Inside a dry pressure housing, an electronics chassis is drawn against the end flange by four M3 tie rods. This part sits on each rod and keeps the first bulkhead off the flange.

- Distance from flange to bulkhead: 39 mm.
- Rod centres lie 45.5 mm from the housing's axis, and the housing wall is at 51 mm.
- The flange's end face is a ring from 41 to 50.7 mm radius.
- Each nut is tightened to 0.3 N m, about 500 N of clamping.
- Needed: 160 a year, and all four in a set must match in length.

A plain tube does this job, so I saw it from 6 x 1 mm drawn aluminium. The 4 mm bore slips over an M3 rod with 0.5 mm to spare all round. The 6 mm outside lies fully on the flange's ring and stays 2.5 mm off the housing wall.

Clamping 500 N on π x (3² - 2²) = 15.7 mm² gives 32 MPa, far below yield for 6061-T6, and at 39 mm long it won't buckle. Length is the only size that matters: the four are cut to one stop at 39 mm, since unequal ones would tilt the chassis. It needs no thread and no finish in dry air.

The part in CadQuery (millimetres):

```python
"""Short spacer."""

import cadquery as cq

SPACER_D = 6
SPACER_WALL = 1
SPACER_SHORT = 39

length = SPACER_SHORT

result = (
    cq.Workplane("XY")
    .circle(SPACER_D / 2)
    .circle(SPACER_D / 2 - SPACER_WALL)
    .extrude(length)
)
```
